The customer's dial has a 90 mm centre bore and eight M8 screws on 110 mm; this part joins it to the turning hub of an indexer. Heights are from the gearbox's base. The hub's neck is 64.985 mm across and ends at 120, with eight M5 threads on 55 mm and one 5 mm dowel at 22.5°. The upper bearing ends at 114. An 80 x 100 x 7 oil seal stands round the part from 118 to 125, in a fixed ring 150 mm across whose top is at 125. In the middle a fixed 45 mm tube rises through the hub's 46 mm bore. Screwed to it from above stands a fixed flange, 62 mm across, from 134 to 155, and a 62 x 85 x 8 seal must close the gap to that flange. Fitters want to change the outer seal without touching the bearings. The dial brings 80 N m, 4,100 N down and 3,200 N sideways. Yearly need: 600.

The part is screwed to the hub from above, within the centre seal's 85 mm bore. Its screws lie under the fixed flange, which comes off first; lifting the part off then bares the outer seal and leaves the bearings alone. Eight M5 screws at about 6,500 N each hold 8 x 6,500 x 0.12 x 0.0275 = 172 N m by friction, against 80. The dowel sets the angle.

It is turned from tempered 42CrMo4, with socket, seal track, pilot and dial face ground. The 65 mm socket locates on the neck. The seal track is 80 mm, with a cone at its lower end to open the lip.

The dial seats at 140 on a 140 mm face, round a pilot 14 mm high. The centre seal's 85 mm bore leaves the pilot a wall of only 2.5 mm, set by the two given diameters. The M8 threads are blind, with 2.5 mm left below. The underside clears the fixed ring by 0.5 mm.

CAD program (OpenSCAD, mm):

```openscad
// Output flange.

$fn = 192;

STOPS = 8;
STEP = 360 / STOPS;
TAP_DRILL = 6.8;  // M8
CLEARANCE = 5.5;  // M5
RUN_OUT = 2;  // drilled depth beyond a thread
OUTPUT_SEAL = [80, 100, 7];
CENTRE_SEAL = [62, 85, 8];
LIP_LEAD = [4, 3.5];  // cone that opens a lip: less in diameter, and length
HUB_BORE = 46;
NECK_TOP = 120;
NECK_PCD = 55;
FLANGE_D = 140;
FLANGE_Z = 125.5;
FLANGE_TOP = 140;
PILOT_D = 90;
PILOT_TOP = 154;
BEVEL = 1;
DIAL_PCD = 110;
DIAL_HOLES = 8;
DIAL_THREAD = 10;  // blind
LAND_Z = 115;
SOCKET_D = 65;
WELL_D = 66;
WELL_Z = 128;
DOWEL = [5, 16];
eps = 0.01;

// Evenly spaced on a pitch circle.
module circle_of(d, count, start = 0) {
    for (k = [0 : count - 1])
        rotate([0, 0, start + 360 * k / count])
            translate([d / 2, 0, 0])
                children();
}

function lip_lead(d, z) = [[d - LIP_LEAD[0], z], [d, z + LIP_LEAD[1]]];

// Rows are [diameter, z] or [diameter, z, chamfer].
CENTRE_SEAL_Z = PILOT_TOP - CENTRE_SEAL[2];
FLANGE_OUTSIDE = [
    each lip_lead(OUTPUT_SEAL[0], LAND_Z),
    [OUTPUT_SEAL[0], FLANGE_Z],
    [FLANGE_D, FLANGE_Z, 0.3],
    [FLANGE_D, FLANGE_TOP, BEVEL],
    [PILOT_D, FLANGE_TOP],
    [PILOT_D, PILOT_TOP, BEVEL]
];
FLANGE_INSIDE = [
    [SOCKET_D, LAND_Z, 0.5],
    [SOCKET_D, NECK_TOP],
    [HUB_BORE, NECK_TOP],
    [HUB_BORE, WELL_Z],
    [WELL_D, WELL_Z],
    [WELL_D, CENTRE_SEAL_Z, BEVEL],
    [CENTRE_SEAL[1], CENTRE_SEAL_Z],
    [CENTRE_SEAL[1], PILOT_TOP, 0.5]
];

// The closed half section (radius, z) of a turned piece, with its chamfers cut.
function outline(outside, inside) =
    let (
        rows = [each outside, for (k = [len(inside) - 1 : -1 : 0]) inside[k]],
        n = len(rows),
        points = [for (row = rows) [row[0] / 2, row[1]]]
    )
    [
        for (k = [0 : n - 1])
            let (point = points[k], neighbours = [points[(k + n - 1) % n], points[(k + 1) % n]])
            each (len(rows[k]) > 2
                ? [for (p = neighbours) point + (p - point) / norm(p - point) * rows[k][2]]
                : [point])
    ];

// Hole down from z = 0.
module sink(d, depth) {
    translate([0, 0, -depth])
        cylinder(d = d, h = depth + eps);
}

module tapped(d, drill, depth) {
    sink(d, depth);
    sink(drill, depth + RUN_OUT);
}

module flange() {
    difference() {
        rotate_extrude()
            polygon(outline(FLANGE_OUTSIDE, FLANGE_INSIDE));

        translate([0, 0, WELL_Z]) {
            circle_of(NECK_PCD, STOPS)
                sink(CLEARANCE, WELL_Z - NECK_TOP + eps);
            circle_of(NECK_PCD, 1, STEP / 2)
                sink(DOWEL[0], WELL_Z - NECK_TOP + eps);
        }

        translate([0, 0, FLANGE_TOP])
            circle_of(DIAL_PCD, DIAL_HOLES)
                tapped(8, TAP_DRILL, DIAL_THREAD);
    }
}

flange();
```
